On one leg of a divider, a post has to guide the adjusting screw and take the nut's thrust. Zero is the leg's face, on the post's own axis.

- **Leg:** 2.6 mm thick, with a 3.5 mm hole for the post. The post must swivel there through 36° and never come out. The hole's centre is 3.7 mm from the leg's nearer edge.
- **Screw:** 2.845 mm over its thread, crossing the axis 3.5 mm above the face. The post slides along it.
- **Thrust collar:** loose on the screw, 4.7 mm across its nose, with a 0.5 mm, 45° chamfer. It must stay centred on the post.

The collar pushes with up to 60 N. When the tool is shut, a thicker part of the screw ends 3.45 mm from the post's axis. Quantity is 4,000 a year, fitted with a hand press.

The post must be held for good yet still turn, so its pivot ends in a thin hollow rim that is rolled over behind the leg. I turn it from C10C, which forms without cracking.

The pivot is 3.45 mm in the 3.5 mm hole, and 2.65 mm long. The rim closes on the pivot's own shoulder, not on the leg, and 0.05 mm of end play remains. Rolled over, it is 4.4 mm across and overlaps the hole by 0.45 mm a side.

The body is 6.2 mm across. It clears the thick part of the screw by 0.35 mm and leaves 1.55 mm of wall on each side of the 3.1 mm cross hole. A 90° countersink, 5.3 mm wide, matches the collar's chamfer and centres it.

With 60 N acting 3.5 mm up, the pivot bends at about 52 MPa, which soft steel carries easily.

The model, in OpenSCAD:

```openscad
// Guide post.

$fn = 96;

PLAY = 0.05;  // running fits, taken off the shaft
CHAMFER = 0.3;
DRILL_POINT = 0.3;  // of the drill's diameter
LEG_T = 2.6;
POST_HOLE = 3.5;
// heights above the leg's face
POST_D = 6.2;
POST_H = 7.5;
SCREW_H = 3.5;
PIVOT_D = POST_HOLE - PLAY;
PIVOT_L = LEG_T + PLAY;
// the hollow end, rolled over behind the leg
RIVET_D = 4.4;
RIVET_WALL = 0.4;
RIVET_BORE = 2.2;
CUP_D = 5.3;  // the countersink that seats the collar
CLEAR_D = 3.1;

eps = 0.01;

function arc(centre, r, from, to) =
    [for (a = [from : 360 / $fn : to]) centre + r * [cos(a), sin(a)]];

// Stands on z = 0, the leg's face; only the thin hollow end is rolled over,
// on to the pivot's shoulder, so the post swivels in the leg.
module post() {
    round_z = -PIVOT_L - RIVET_WALL + CHAMFER;

    rotate_extrude()
        polygon(concat(
            // drill point
            [[0, -PIVOT_L + DRILL_POINT * RIVET_BORE],
             [RIVET_BORE / 2, -PIVOT_L]],
            // rivet
            arc([RIVET_BORE / 2 + CHAMFER, round_z], CHAMFER, 180, 270),
            arc([RIVET_D / 2 - CHAMFER, round_z], CHAMFER, 270, 360),
            [[RIVET_D / 2, -PIVOT_L],
             // pivot
             [PIVOT_D / 2, -PIVOT_L],
             [PIVOT_D / 2, 0],
             // post
             [POST_D / 2, 0],
             [POST_D / 2, POST_H - CHAMFER],
             [POST_D / 2 - CHAMFER, POST_H],
             [0, POST_H]]
        ));
}

// Countersunk at 90 degrees, from z = 0 upwards.
module screw_hole() {
    translate([0, 0, -eps]) {
        cylinder(d = CLEAR_D, h = POST_D + 2 * eps);
        cylinder(r1 = CUP_D / 2 + eps, r2 = 0, h = CUP_D / 2 + eps);
    }
}

difference() {
    post();
    translate([0, POST_D / 2, SCREW_H])
        rotate([90, 0, 0])
            screw_hole();
}
```
